When an empty arm-support box is let go, its springs throw it overhead. This part catches it.

Datum: shoulder axis; x toward the elbow; z up from the housing's rear face; mm.
- Striker: a steel-shafted arm 8 wide, at z 20 to 31, turning clockwise. At first contact its centreline points to −60°.
- Backing: a metal wall at x −13, from y −11.7 to −21.9.
- Roof: a 3 thick plate whose underside is at z 31.5, with a 3.4 hole at (−8.5, −17.5) for a 2.9 × 13 tapping screw.
- Free room: between 9.1 and 27 from the axis.
- Energy 10 J, to be taken in about 30° with a peak near 40 N·m.
- Light grease; the same part turned over serves the other hand.
- Needed: 1,000 a year.

10 J in a few cubic centimetres calls for a tough elastomer, so this is a solid block of TPU, 95 Shore A, moulded to shape.

The block fills the gap between wall and striker. Its front is slanted to lie flat on the striker's flank at −60°, so the whole face takes the blow at once. It runs from y −10.5 to −22, backed by the wall over nearly all of that, and is 14 to 21 mm long.

At 13 mm thick it covers the striker's full 11 mm. That makes about 2.5 cm³, or 4 J/cm³. At 40 N·m the face sees some 17 MPa.

A 2.5 mm core beside the screw gives the rubber room to bulge. The 2.1 mm screw hole goes right through, and the slight draft runs both ways from the middle, so the part works either way up.

The part in CadQuery (millimetres):

```python
"""Flexion buffer. Its slanted face meets the stop arm (the striker) as the box comes overhead.
The origin is on the shoulder axis at the block's mid-thickness, 25 above the housing's rear face."""

import math
import cadquery as cq

FLEXION_RANGE = (-20, 180)
VANE_WAY = 30
VANE_W = 8
BUMP_X, BUMP_Y, BUMP_T, BUMP_SCREW = -13, (-10.5, -22), 13, (-8.5, -17.5)  # 95 Shore A takes the 10 J of an empty box in 30 degrees, at 40 N m


def sin(angle):
    return math.sin(math.radians(angle))


def cos(angle):
    return math.cos(math.radians(angle))


VANE_ENDS = [VANE_WAY + 90 - limit for limit in FLEXION_RANGE]  # the stop arm's way in the box, swung back and overhead

face = [((y * cos(VANE_ENDS[1]) + VANE_W / 2) / sin(VANE_ENDS[1]), y) for y in BUMP_Y]
corners = [cq.Vector(x, y) for x, y in [*[(BUMP_X, y) for y in BUMP_Y], *face[::-1]]]
outline = cq.Face.makeFromWires(cq.Wire.makePolygon(corners, close=True))
outline = outline.fillet2D(1, [v for v in outline.Vertices() if v.X < 0])
outline = outline.fillet2D(1.5, [v for v in outline.Vertices() if v.X > 0])

holes = (
    cq.Workplane("XY")
    .moveTo(*BUMP_SCREW)
    .circle(1.05)  # pilot of the tapping screw
    .moveTo(BUMP_SCREW[0] + 7.5, BUMP_SCREW[1])
    .circle(1.25)  # a core gives it room to bulge
    .extrude(BUMP_T / 2, both=True, taper=-0.6)
)

buffer = (
    cq.Workplane("XY")
    .add(outline)
    .extrude(BUMP_T / 2, both=True, taper=0.6)
    .cut(holes)
)

result = buffer
```
